Please design the link that pushes a small die slide shut. It is the front half of a toggle in a zinc die casting cell, and we build 80 a year.

Take the knee pin as datum; the slide's pin is 32 mm away. At the knee the link turns in the rear link's fork, a slot 16.4 mm wide whose root lies 12.5 mm from the pin. At the slide it turns in another 16.4 mm slot, with its root 12 mm from the pin. Both pins are 10 mm less 0.04 mm, case-hardened, and drilled to lead oil to the middle of the eye.

From straight to open, the link folds 91° against the rear link and 45° against the slide. It pushes with 10 kN when locked, half of the 20 kN planned for the slide and still to be tested. The pull to open is far smaller. Expect warmth, zinc dust and release-agent mist.

Both ends turn inside forks, so the outline is a plain slot shape with 10 mm radii about the pins. The round end stays 2 mm from the slide's fork root at every angle. Folded by 91°, the link's flank lies along the rear link's fork root and still clears it by about 2.4 mm.

The link is 16 mm thick, which leaves 0.2 mm on each side in the 16.4 mm slots. Over that length the pin bears with 10,000 / (10 x 16) = 63 N/mm².

There are no bushes. Each eye has 5 mm of steel round it, and a bush would take part of that. Instead the bores are nitrided and run directly on the hard pins. These are drilled for oil, so the link needs no drillings.

I mill it from 42CrMo4 and ream both eyes. Honing after nitriding restores their size.

The part in CadQuery (millimetres):

```python
"""Core front link."""

import cadquery as cq

LINK = 32
LUG = 10
EYE = 10
LEAF = 8


def toggle_link(length, eyes, bores, thickness):
    link = (
        cq.Workplane("XY", origin=(length / 2, 0, 0))
        .slot2D(length + eyes, eyes)
        .extrude(thickness / 2, both=True)
    )
    for x, bore in zip((0, length), bores):
        link = link.cut(
            cq.Workplane("XY", origin=(x, 0, 0))
            .circle(bore / 2)
            .extrude(thickness, both=True)
        )
    return link


result = toggle_link(LINK, 2 * LUG, (EYE, EYE), 2 * LEAF)
```
